- A track idler turns on two sealed ball bearings on a fixed axle. This ring sits on the axle outside each bearing. It holds the bearing against side thrust and is the face on which a mud seal's lips run.
- Measured outward from the bearing's outer face:
  - seal from 0.5 to 7.5 mm, with lips for a 30 mm shaft;
  - fixed yoke cheek at 13 mm.
- Axle: 25.01 mm in diameter. The bearing's inner ring is about 34 mm across.
- The seal is pushed on from outside, after the ring.
- Side thrust: 2 kN, about a fifth of the loaded vehicle's weight.
- Wet grit and mud; no water may creep along the axle.
- Yearly need: 80.

A seal lip in wet grit soon ruins a rusty face, so the ring is stainless 304. It is turned and bored in one set-up, which keeps the lip's face true to the bore, then parted off and faced.

The outside is 30 mm for the lips, and also stays within the bearing's inner ring, so the ring never rubs on the turning one. The bore of 25.1 mm leaves 0.09 mm on the axle for retaining compound, which fixes the ring and closes the path for water. At 12.5 mm long it stops 0.5 mm short of the cheek, so the axle's ends and not the rings set the yoke's width. The compound holds the thrust: 2 kN on about 980 mm² of bore is 2 MPa. Should it let go, the ring moves 0.5 mm and rests on the cheek. The outer end tapers by 0.8 mm over 2 mm, to lead the seal's lips on.

The part in build123d (millimetres):

```python
"""Idler axle spacer."""

import math
from build123d import *

BEARINGS = {"6002": (15, 32, 9), "6004": (20, 42, 12), "6005": (25, 47, 12), "6204": (20, 47, 14), "6205": (25, 52, 15), "7201": (12, 32, 10)}
SEAL_ROOM = 8
IDLER_HUB = 44
CHEEK_IN = 49


def spot(axis, u, v, w):
    """The point at w along the axis; u and v are the two other coordinates, in the order x, y, z."""
    return Vector(*{"x": (w, u, v), "y": (u, w, v), "z": (u, v, w)}[axis])


def sketch(axis, corners, w=0):
    """A face square to the axis through corners (u, v) or (u, v, radius)."""
    points, edges, ends = [spot(axis, c[0], c[1], w) for c in corners], [], []
    for k, (here, corner) in enumerate(zip(points, corners)):
        back, on = (points[k - 1] - here).normalized(), (points[(k + 1) % len(points)] - here).normalized()
        radius, half = corner[2] if len(corner) > 2 else 0, math.radians(back.get_angle(on)) / 2
        ends.append((here + back * (radius / math.tan(half)), here + on * (radius / math.tan(half))))
        if radius:
            edges.append(Edge.make_three_point_arc(ends[k][0], here + (back + on).normalized() * (radius / math.sin(half) - radius), ends[k][1]))
    edges += [Edge.make_line(a[1], b[0]) for a, b in zip(ends, ends[1:] + ends[:1]) if (a[1] - b[0]).length > 1e-6]
    return Face(Wire.combine(edges)[0])


def turned(profile, mode=Mode.ADD):
    """A body about z from (radius, z) corners."""
    revolve(sketch("y", profile), Axis.Z, mode=mode)


number = "6205"
gap = CHEEK_IN - IDLER_HUB

bore, r, length = BEARINGS[number][0] / 2 + 0.05, BEARINGS[number][0] / 2 + 2.5, gap + SEAL_ROOM - 0.5
with BuildPart() as sleeve:
    turned([(bore, 0), (r, 0), (r, length - 2), (r - 0.8, length), (bore, length)])

result = sleeve.part
```
